In the gearbox of a milling machine this gear drives the spindle's high range, passing up to 89 N m from a 20 mm shaft with a 6 mm key, at up to 731 rpm in oil. Measured up from the shaft's shoulder, it has 29 mm to the inner ring of a ball bearing, 24 mm across, whose outer ring must not be touched; its mate, 31 teeth of module 2 on an axis 90 away, slides up into mesh between 18 and 28. When it does, a larger wheel on the same axis, 148 over its tips, comes up to 12; we need 300 a year.

Axes 90 mm apart and a mate of 31 teeth at module 2 leave 59 teeth for this gear. The tooth force is 89 / 0.059 = 1.5 kN on a 10 mm face. Because its mate slides in sideways, the tooth ends must survive knocks, so it is hobbed from case-hardening steel and hardened. The teeth are bevelled at the lower end, where the mate enters.

The hub fills the 29 mm between shoulder and bearing, so no spacer is needed. Below the teeth it is only 30 across: the neighbouring large wheel reaches to 90 - 74 = 16 mm from this axis, which leaves 1 mm. Above the teeth the last 1 mm steps down to 22.5, so that the hub presses on the bearing's inner ring alone.

The model, in CadQuery:

```python
"""Top gear."""

import math
import cadquery as cq

RUN = 0.04  # goes onto the width of the keyway
MODULE = 2
PRESSURE_ANGLE = 20
BACKLASH = 0.14  # comes off each tooth
TOOTH_LEAD = 1  # bevel on the ends of teeth that slide into mesh, at their tips
KEYS = {4: (4, 2.5, 1.8), 5: (5, 3, 2.3), 6: (6, 3.5, 2.8), 8: (7, 4, 3.3)}  # DIN 6885 width: height, depth in shaft, in hub
EDGE = 0.4  # broken edges of turned pieces
BOX_HEIGHT = 141
THIRD_HIGH = (59, 31)
TOP_FACE = 10
TOP_GEAR_Z = 112


def polar(radius, angle):
    return radius * math.cos(math.radians(angle)), radius * math.sin(math.radians(angle))


def turned(profile):
    """Revolves (radius, z) corners about z."""
    return cq.Workplane("XZ").polyline(profile).close().revolve(360, (0, 0, 0), (0, 1, 0))


def keyed_bore(diameter, width, length, play=RUN):
    keyway = cq.Workplane("XY").box(
        diameter / 2 + KEYS[width][2], width + play, length, centered=(False, True, False)
    )
    return cq.Workplane("XY").circle(diameter / 2).extrude(length).union(keyway)


def half_tooth(teeth, radius, module=MODULE):
    """Half the angle that an involute tooth takes at this radius."""
    involute = lambda a: math.tan(a) - a
    pitch, pressure = module * teeth / 2, math.radians(PRESSURE_ANGLE)
    return math.degrees(
        (math.pi * module / 2 - BACKLASH) / (2 * pitch)
        + involute(pressure)
        - involute(math.acos(min(1, pitch * math.cos(pressure) / radius)))
    )


def gear_section(teeth, start, module=MODULE):
    """Involute teeth, the first one on +x."""
    pitch = module * teeth / 2
    root, tip = pitch - 1.25 * module, pitch + module
    foot = max(root + 0.2 * module, pitch * math.cos(math.radians(PRESSURE_ANGLE)))
    spot = lambda k, side, r: polar(r, 360 * k / teeth + side * half_tooth(teeth, r, module))
    section = cq.Workplane("XY", origin=(0, 0, start)).moveTo(*spot(0, -1, root))
    for k in range(teeth):
        if k:
            section = section.lineTo(*spot(k, -1, root))
        section = (
            section.lineTo(*spot(k, -1, foot))
            .threePointArc(spot(k, -1, pitch), spot(k, -1, tip))
            .threePointArc(spot(k, 0, tip), spot(k, 1, tip))
            .threePointArc(spot(k, 1, pitch), spot(k, 1, foot))
            .lineTo(*spot(k, 1, root))
        )
    return section.close()


def gear(teeth, start, face):
    """The teeth are bevelled on their lower side to slide into mesh."""
    foot = MODULE * (teeth - 2) / 2
    bevel = turned([(foot, start), (foot + 4 * MODULE, start), (foot + 4 * MODULE, start + 2 * TOOTH_LEAD)])
    return gear_section(teeth, start).extrude(face).cut(bevel)


length = BOX_HEIGHT - TOP_GEAR_Z
hub = turned([
    (0, 0),
    (15 - EDGE, 0),
    (15, EDGE),
    (15, length - 2),
    (11.25, length - 2),
    (11.25, length - EDGE),
    (11.25 - EDGE, length),
    (0, length),
])

result = (
    hub.union(gear(THIRD_HIGH[0], length - 1 - TOP_FACE, TOP_FACE))
    .cut(keyed_bore(20, 6, length))
)
```
